Design the input shaft of a robot's shoulder reducer. It takes torque from a coupling and carries the hub of a holding brake. Distances run from the reducer's input end toward the motor.

- Reducer input: 34 mm outside diameter, six M3 threads on a 27.5 circle, 5 deep.
- Brake hub: bore 14, from 23.5 to 35.5, with a 5 × 5 × 12 parallel key. It slides on from the motor's end.
- Coupling tongue: 5.93 thick; its stem, 14 wide and 4 long, ends against a seat at 36.3 and is held by one central M3 screw.
- Fixed guard round the shaft: bore 20.5 from 9 to 18.5, and 39 from 9 back to the reducer.
- Torque: 1.2 N m from the motor, 1 N m from the brake, at up to 1000 rpm.
- Dry, enclosed space.

The arm is built 100 times a year, with one such shaft in each.

The brake hub sets the diameter: 13.98 mm all the way from the free end, so that the hub slides on. Torsion is then only 16 × 1.2 N m / (π × 14³ mm³) = 2.2 MPa in the plain section, and C45 has ample reserve for keyway and slot.

The other end is a flange 37 mm across and 6 mm thick. A rim 2.5 mm deep fits over the reducer's 34 mm end and centres the shaft. It leaves 1 mm to the guard. Six M3 button heads fit behind the flange, since tall heads would come too near the guard's floor.

The piece is turned from one slug, so journal and flange share an axis. Then the end slot, 6 mm wide and 4 mm deep, and the keyway, 3 mm deep, are milled. They stay 1.8 mm apart. A central M3 thread, 7.5 mm deep, holds the tongue. Blackening protects the steel without spoiling the fits.

The part in build123d (millimetres):

```python
"""Shoulder shaft. z = 0 is the motor's face; the reducer's input end is at z = 66.5, and the brief's distances run from there toward -Z."""

import math
from types import SimpleNamespace as Sizes
from build123d import *

def polar(r, angle):
    return r * math.cos(math.radians(angle)), r * math.sin(math.radians(angle))


def circle(d, count, start=0):
    """Evenly spaced points on a bolt circle."""
    return [polar(d / 2, start + k * 360 / count) for k in range(count)]


LEAD = 0.5  # lead-in chamfers
PILOT = 2.5  # depth of the recess that centres the shaft on the reducer's input end
SLIP = 0.02
CLEAR = {2: 2.4, 2.5: 2.9, 3: 3.4, 4: 4.5, 5: 5.5, 6: 6.6, 8: 9}  # clearance holes
PITCH = {2: 0.4, 2.5: 0.45, 3: 0.5, 4: 0.7, 5: 0.8, 6: 1, 8: 1.25}
UNIT20 = Sizes(od=95, flange=8, pcd=84, count=12, body=74, depth=25.5, out=19, low=-31.5, bore=21, shaft=26,
               face=62, out_pcd=50, out_count=12, out_m=4, hub=34, hub_pcd=27.5, ratio=100)  # hollow strain wave units
OLDHAM = Sizes(d=25, hub=(4, 14), disc=12, tongue=6, deep=4.5, play=0.1, screw=8.2)  # from the motor's face
TONGUE = Sizes(stem=4, notch=(9, 3.2), corner=1.6, lead=0.3, play=0.07)
BRAKE = Sizes(d=56, length=29, bore=23, pcd=48, hub=(4, 16), key=5)
J2_MOTOR = -82
BRAKE_SEAT = 27
SHAFT_D = 14
SHAFT_FLANGE = 6
J2_SEAT = 16
FLIP = Rot(180, 0, 0)
ORIGIN = [(0, 0)]


def facing(way, x=0, y=0, z=0):
    """A frame at (x, y, z) whose z axis points that way."""
    normal, across = {"+X": ((1, 0, 0), (0, 1, 0)), "-X": ((-1, 0, 0), (0, 1, 0)), "+Y": ((0, 1, 0), (1, 0, 0)),
                      "-Y": ((0, -1, 0), (1, 0, 0)), "+Z": ((0, 0, 1), (1, 0, 0)), "-Z": ((0, 0, -1), (1, 0, 0))}[way]
    return Plane((x, y, z), x_dir=across, z_dir=normal).location


def level(z):
    return Pos(0, 0, z)


def turn(angle):
    return Rot(0, 0, angle)


def spots(frame, points=ORIGIN):
    return [frame * Pos(*p) for p in points]


def outline(circles, grow=0):
    """A face in XY whose rim runs anticlockwise round circles (x, y, r), along their tangents; r < 0 is a hollow curve."""
    circles = [(Vector(x, y), r + grow) for x, y, r in circles]
    normals = []
    for (a, ra), (b, rb) in zip(circles, circles[1:] + circles[:1]):
        way, lean = (b - a).normalized(), (ra - rb) / (b - a).length
        normals.append(way * lean + Vector(way.Y, -way.X) * math.sqrt(1 - lean ** 2))
    edges = []
    for k, (centre, r) in enumerate(circles):
        come, go, (after, r_after) = normals[k - 1], normals[k], circles[(k + 1) % len(circles)]
        edges.append(Edge.make_tangent_arc(centre + come * r, Vector(-come.Y, come.X), centre + go * r))
        edges.append(Edge.make_line(centre + go * r, after + go * r_after))
    return Face(Wire(edges))


def slot(d, travel, x=0, y=0):
    """A long hole along X."""
    return outline([(x + travel / 2, y, d / 2), (x - travel / 2, y, d / 2)])


def broken(points):
    """A profile of (r, z) or (r, z, chamfer), with its chamfers worked out."""
    out = []
    for k, (r, z, *cut) in enumerate(points):
        for r2, z2, *_ in (points[k - 1], points[(k + 1) % len(points)]) if cut else ():
            share = cut[0] / math.hypot(r2 - r, z2 - z)
            out.append((r + (r2 - r) * share, z + (z2 - z) * share))
        out += [] if cut else [(r, z)]
    return out


def half_section(points):
    """The sketch of a round piece, in XZ."""
    return Face(Wire.make_polygon([(r, 0, z) for r, z in broken(points)]))


def turned(points, at=Location()):
    """A profile of (r, z) or (r, z, chamfer), revolved about the z axis of the frame."""
    return at * Solid.revolve(half_section(points), 360, Axis.Z)


def rod(d, z0, z1, at=Location()):
    return at * Solid.make_cylinder(d / 2, abs(z1 - z0), Plane.XY.offset(min(z0, z1)))


def drill(at, points, d, depth):
    add([rod(d, -depth, 0, p) for p in spots(at, points)], mode=Mode.SUBTRACT)


def blind(d, depth, core, deeper):
    """A hole with its drilled core under it, which ends in the point of a carbide drill."""
    floor = -depth - deeper
    return [(core / 2, -depth), (core / 2, floor), (0, floor - core / 2 * math.tan(math.radians(20))), (0, 0), (d / 2, 0), (d / 2, -depth)]


def tap(at, points, m, depth, through=False, pitch=None):
    """Tapped holes at the major diameter; a blind one is drilled three pitches deeper."""
    pitch = pitch or PITCH[m]
    hole = rod(m, -depth, 0) if through else turned(blind(m, depth, m - pitch, 3 * pitch))
    add([p * hole for p in spots(at, points)], mode=Mode.SUBTRACT)


def pocket(at, face, depth):
    """Sinks a sketch into the face z = 0 of the frame."""
    add(at * Solid.extrude(face, (0, 0, -depth)), mode=Mode.SUBTRACT)


KEY_AT, KEY_L = BRAKE_SEAT + sum(BRAKE.hub) / 2, BRAKE.hub[1] - BRAKE.hub[0]
TONGUE_ROOT = OLDHAM.hub[1] + OLDHAM.disc + 2 * OLDHAM.play
J2_SHAFT_L = J2_SEAT + UNIT20.low - J2_MOTOR
unit = UNIT20
length = J2_SHAFT_L

r, hub, rim, back = (SHAFT_D - SLIP) / 2, unit.hub / 2 + SLIP / 2, unit.hub / 2 + 1.5, length - SHAFT_FLANGE
with BuildPart() as shaft:
    revolve(half_section([(0, TONGUE_ROOT), (r, TONGUE_ROOT, LEAD), (r, back), (rim, back, 0.3), (rim, length + PILOT, 0.3), (hub, length + PILOT, 0.3), (hub, length), (0, length)]), Axis.Z)
    pocket(level(TONGUE_ROOT) * FLIP, slot(OLDHAM.tongue, SHAFT_D), TONGUE.stem)
    tap(level(TONGUE_ROOT + TONGUE.stem) * FLIP, ORIGIN, 3, 7.5)
    drill(level(length), circle(unit.hub_pcd, 6), CLEAR[3], SHAFT_FLANGE)
    pocket(facing("+X", SHAFT_D / 2, 0, KEY_AT + 1) * turn(90), slot(BRAKE.key, KEY_L - BRAKE.key), 3)  # DIN 6885 A 5 x 5

result = shaft.part
```
